A robot mower charges through two of these, at 25.2 V and 5 A, out in the rain. Each lies on a plastic wall 2.5 mm thick. Measure along the wall from the edge where the current must pass through it: a slot there runs from -0.3 to 2.1 and is 8.6 wide. A 2.2 mm screw holds the piece at 20. The station's sprung contact lands at 9, up to 5 mm off along the strip and 1.5 mm across, and wipes it at every docking. A wire is soldered on behind the wall. Fins leave 11 mm of width, and the flat wall ends at 29. The maker needs 60,000 a year.

The piece must conduct, wear slowly and not rust. Phosphor bronze does this, with nickel over it against wet and wiping. At 60,000 a year it comes from a progressive die, one bend per piece.

The pad is 26 x 8 mm, so the sprung contact lands on flat metal anywhere from 4 to 14 mm, ahead of the screw's head, which begins at 18. One 2.5 mm hole at 20 takes the screw.

The strip is 0.5 mm thick. Its 4 mm² carry 5 A at 1.25 A/mm², which hardly warms it, and it bends easily to an inside radius of 1 mm. The tail is 6 mm long: 2.5 mm pass the wall and 3.5 mm stand out for solder. In its slot the tail also stops the pad from turning about its single screw.

The model, in build123d:

```python
"""Contact. A plated strip: its pad lies on z = 0, its tail points down through the socket's wall."""

import math
from collections import namedtuple
from build123d import *

DRAFT = 1
Screw = namedtuple("Screw", "d pilot clear boss")  # thread-forming screws for plastics, and their holes
TINY = Screw(2.2, 1.75, 2.5, 4.8)
CONTACT_L = 26
CONTACT_W = 8
CONTACT_T = 0.5
CONTACT_TAIL = 6
CONTACT_HOLE = 20


def lean(height, draft=DRAFT):
    """How far a drafted wall moves in over that height."""
    return abs(height) * math.tan(math.radians(draft))


def outline(corners, z=0, inset=0):
    """A closed wire through corners (x, y) or (x, y, radius), counter-clockwise, moved in by inset."""
    points, arcs = [Vector(c[0], c[1], z) for c in corners], []
    for k, corner in enumerate(corners):
        come, go = (points[k] - points[k - 1]).normalized(), (points[(k + 1) % len(points)] - points[k]).normalized()
        turn = math.copysign(1, come.cross(go).Z)
        mitre = Vector(0, 0, 1).cross(come + go) / (1 + come.dot(go))
        tip, r = points[k] + mitre * inset, max(corner[2] - turn * inset, 0.3) if corner[2:] and corner[2] else 0
        reach = r * math.tan(math.acos(come.dot(go)) / 2)
        arcs.append((tip - come * reach, tip + (mitre - mitre.normalized()) * (turn * r), tip + go * reach))
    edges = []
    for (start, middle, end), following in zip(arcs, arcs[1:] + arcs[:1]):
        edges += [Edge.make_three_point_arc(start, middle, end)] if start != end else []
        edges.append(Edge.make_line(end, following[0]))
    return Wire(edges)


def pin(d, z0, z1, at=(0, 0), draft=DRAFT, on=Plane.XY):
    """A round boss or hole, d across at z0, narrowing toward z1 by the draft."""
    plane = Plane(on.from_local_coords((*at[:2], z0)), x_dir=on.x_dir, z_dir=on.z_dir * (z1 - z0))
    return Solid.make_cone(d / 2, d / 2 - lean(z1 - z0, draft), abs(z1 - z0), plane) if draft else Solid.make_cylinder(d / 2, abs(z1 - z0), plane)


def bore(d, z0, z1, at=(0, 0), on=Plane.XY):
    return pin(d, z0, z1, at, 0, on)


def across(profile, y0=-300, y1=300, inset=0):
    """A side profile of (x, z) or (x, z, radius) corners, drawn out from y0 to y1."""
    return Solid.extrude(Plane.XZ.offset(-y0) * Face(outline(profile, 0, inset)), (0, y1 - y0, 0))


def cut(*shapes):
    add(list(shapes), mode=Mode.SUBTRACT)


t, r = CONTACT_T, 2 * CONTACT_T
with BuildPart() as contact:
    add(across([(0, -CONTACT_TAIL), (t, -CONTACT_TAIL), (t, 0, r), (CONTACT_L, 0), (CONTACT_L, t), (0, t, r + t)], -CONTACT_W / 2, CONTACT_W / 2))
    cut(bore(TINY.clear, 0, t, (CONTACT_HOLE, 0)))

result = contact.part
```
